All drives in a model submarine's tail hang on this piece and slide in with it. One a year. Stations are counted forward from the plane stocks' axes, radii from the shaft line.

It sits in a 220 bore against a step at 46, open inside 190. Another part's spigot ends at 74.

- Four plane motors, at radius 66 and 90° apart, on its fore side: 26 pilot, four M4 on 37, shaft 30 long. Each pinion needs shaft as far as station 26.
- Propeller motor's spacer, fore side: 84 across, four M6 on 70.
- Thrust housing, aft side: centred by its 40 mm bearing, four M4 on 49. It brings 230 N of thrust.
- Middle: a 28 mm lock nut on the shaft, stations 49 to 54.
- Board shelf, fore side: two M5, 24 apart, 78 above the shaft.
- Four encoder leads must pass, and any leak must drain to the low side and be sensed there, by a probe with an M6 thread 8 long.

The plane motors set the thickness. A 30 mm shaft that must reach station 26 puts the motors' face at 56 at the furthest, and the step is at 46: 10 mm of plate.

At that thickness I choose 316, about 2.8 times as stiff as aluminium. It also needs no coating, which would alter every pilot. There are many: 219.85 outside for the cone's bore, an 84 recess 2 deep for the spacer, a 40 recess 3 deep for the bearing, and four 26 bores. The disc is turned, then drilled in a jig and bored for the motors.

It is held by four M6 screws on a 205 circle, with a 4 mm dowel so that the pinions meet their wheels. A 34 bore clears the nut; two M5 threads take the shelf. Four 12 mm holes with grommets take the leads. At the low side an 8 mm hole lets water through, with the leak probe's M6 thread beside it.

The part in CadQuery (millimetres):

```python
"""Carrier. z runs aft from its fore face, which is at station 56; x lies along the upper starboard stock, and the low side is at 225 degrees from x toward y."""

import math
import cadquery as cq

GEARMOTOR_PILOT = 26
GEARMOTOR_PCD = 37
TAIL_SEAL_D = 220
CARRIER_T, CARRIER_PCD, SERVO_R, WIRE_WAY, WIRE_HOLE_D = 10, 205, 66, (84, 25), 12
TAIL_BILGE, TAIL_PROBE, TAIL_LIMBER = 225, (101, 10), (91, 8)  # angle of the bottom from x; radius and angle beside it; radius and diameter
LANTERN_D = 84
LANTERN_SINK = 2
GEARHEAD_PCD = 70
THRUST_BEARING = (17, 40, 12)
THRUST_PCD = 49
THRUST_SINK = 3
SHELF_SCREW = (12, 78)
CLEAR = {3: 3.4, 4: 4.5, 5: 5.5, 6: 6.6, 8: 9}


def sin(angle):
    return math.sin(math.radians(angle))


def cos(angle):
    return math.cos(math.radians(angle))


def polar(r, angle):
    return r * cos(angle), r * sin(angle)


def circle(d, count, start=0):
    return [polar(d / 2, start + 360 * k / count) for k in range(count)]


# The shelf stands upright, at 45 degrees between the stocks
SHELF_SCREWS = [
    (
        SHELF_SCREW[1] * cos(45) + side * SHELF_SCREW[0] * sin(45),
        SHELF_SCREW[1] * sin(45) - side * SHELF_SCREW[0] * cos(45),
    )
    for side in (-1, 1)
]
GEARMOTOR_HOLES = circle(GEARMOTOR_PCD, 4, 45)
CARRIER_DOWEL, WIRE_HOLES = polar(CARRIER_PCD / 2, 20), circle(2 * WIRE_WAY[0], 4, -WIRE_WAY[1])
CARRIER_PROBE = polar(TAIL_PROBE[0], TAIL_BILGE + TAIL_PROBE[1])  # in the sump between carrier and the spigot that ends at 74, where a leak at the moving seals gathers


def seat(d, depth, lead=0.5):
    """A fitted bore with its lead-in, going up from z = 0."""
    return (
        cq.Workplane("XZ")
        .polyline([(0, 0), (d / 2 + lead, 0), (d / 2, lead), (d / 2, depth), (0, depth)])
        .close()
        .revolve(360, (0, 0), (0, 1))
    )


d = TAIL_SEAL_D - 0.15
servos = circle(2 * SERVO_R, 4)

carrier = (
    cq.Workplane("XY")
    .circle(d / 2)
    .extrude(CARRIER_T)
    .faces(">Z")
    .chamfer(1)
    .faces(">Z")
    .workplane(origin=(0, 0, 0))
    .hole(34)
)

carrier = carrier.cut(seat(LANTERN_D, LANTERN_SINK))
carrier = carrier.cut(
    seat(THRUST_BEARING[1], THRUST_SINK)
    .rotate((0, 0, 0), (1, 0, 0), 180)
    .translate((0, 0, CARRIER_T))
)
for x, y in servos:
    carrier = carrier.cut(seat(GEARMOTOR_PILOT, CARRIER_T).translate((x, y, 0)))

servo_screws = [(x + u, y + v) for x, y in servos for u, v in GEARMOTOR_HOLES]
carrier = (
    carrier.faces(">Z")
    .workplane(origin=(0, 0, 0))
    .pushPoints(servo_screws + circle(THRUST_PCD, 4, 45))
    .hole(CLEAR[4])
    .pushPoints(circle(GEARHEAD_PCD, 4, 45) + circle(CARRIER_PCD, 4, 45))
    .hole(CLEAR[6])
    .pushPoints(WIRE_HOLES)
    .hole(WIRE_HOLE_D)
    .pushPoints([CARRIER_DOWEL])
    .hole(4)
    .pushPoints([CARRIER_PROBE])
    .hole(6)
    .pushPoints([polar(TAIL_LIMBER[0], TAIL_BILGE)])
    .hole(TAIL_LIMBER[1])
    .pushPoints(SHELF_SCREWS)
    .hole(5)
)

result = carrier
```
